A window motor's brush holder has a spigot at each end, one in the steel can and one in the plastic neck of the gearbox. Water must not pass either. The same ring is to serve at both ends.

- Spigots: both have a radius of 17.4 mm and two flats 24.2 mm apart, with corners rounded to 1.9 mm.
- In the can: a radial gap of 1 mm all round, with 2.2 mm of length for the ring.
- In the neck: a rebate 1.7 mm wide and 1.25 mm deep, closed flat by the holder's flange.
- Squeeze: 15 to 25% in both places, with room left for the rubber to bulge.
- Gear grease and water, -40 to +85 °C.
- 2,000,000 a year.

The two places squeeze the ring in different directions, so its section can suit each with one of its two sizes.

It is 1.25 mm thick, which the can's 1 mm gap squeezes by 20%. It is 1.6 mm high, which the neck's 1.25 mm rebate squeezes by 0.35 mm, or 22%. With its edges rounded to 0.42 mm the section is 1.85 mm². It fills 84% of the room in the can and 87% in the neck, and the rest is left for bulging.

The ring follows the spigot's outline, flats and corners included, and so lies on it unstretched.

Nitrile rubber stands the grease. Ordinary grades stiffen too much below about -30 °C, so the rings need a low-temperature grade that stays elastic at -40 °C. The rings are pressed and cured in a two-part mould. Its parting line runs where the rounded edge meets the flat side, so the flash lies at the end of the sealing band and not across its middle.

The part in OpenSCAD (millimetres):

```openscad
// Flange seal.

$fn = 96;

SHEET = 1.6;  // thickness of the can's steel
CAN_R = 20;
CAN_FLAT = 14.7;
CAN_CORNER = 4.5;
SEAL_T = 1.25;
SEAL_GAP = 1;
SEAL_H = 1.6;
SPIGOT = -SHEET - SEAL_GAP;  // offsets from the can's outside
SEAL_FILLET = SEAL_T / 3;

// Points of an arc, without its last one.
function arc(centre, r, from, to, steps) = [
    for (i = [0 : steps - 1])
        let (a = from + (to - from) * i / steps)
            centre + r * [cos(a), sin(a)]
];

// Outline of a circle with two flats and rounded corners, counterclockwise.
function two_flats(r, flat, corner) =
    let (
        y = flat - corner,
        x = sqrt(pow(r - corner, 2) - pow(y, 2)),
        a = atan2(y, x),
        side = [
            each arc([x, -y], corner, -90, -a, $fn / 4),
            each arc([0, 0], r, -a, a, $fn / 2),
            each arc([x, y], corner, a, 90, $fn / 4),
            [x, flat]
        ]
    )
    [each side, for (p = side) -p];

// The can's outline, grown by out.
function can_section(out) =
    two_flats(CAN_R + out, CAN_FLAT + out, CAN_CORNER + out);

// Cross-section of the seal: [distance from the spigot, height].
function seal_profile() =
    let (
        f = SEAL_FILLET,
        n = $fn / 4,
        corners = [
            [SEAL_T - f, f, -90],
            [SEAL_T - f, SEAL_H - f, 0],
            [f, SEAL_H - f, 90],
            [f, f, 180]
        ]
    )
    [
        for (c = corners, i = [0 : n])
            let (a = c[2] + 90 * i / n)
                [c[0] + f * cos(a), c[1] + f * sin(a)]
    ];

module flange_seal() {
    profile = seal_profile();
    rings = [for (p = profile) can_section(SPIGOT + p[0])];
    n = len(profile);
    m = len(rings[0]);

    polyhedron(
        points = [
            for (j = [0 : n - 1], q = rings[j])
                [q[0], q[1], profile[j][1]]
        ],
        faces = [
            for (j = [0 : n - 1], i = [0 : m - 1])
                let (j2 = (j + 1) % n, i2 = (i + 1) % m)
                    [j * m + i, j2 * m + i, j2 * m + i2, j * m + i2]
        ],
        convexity = 4
    );
}

flange_seal();
```
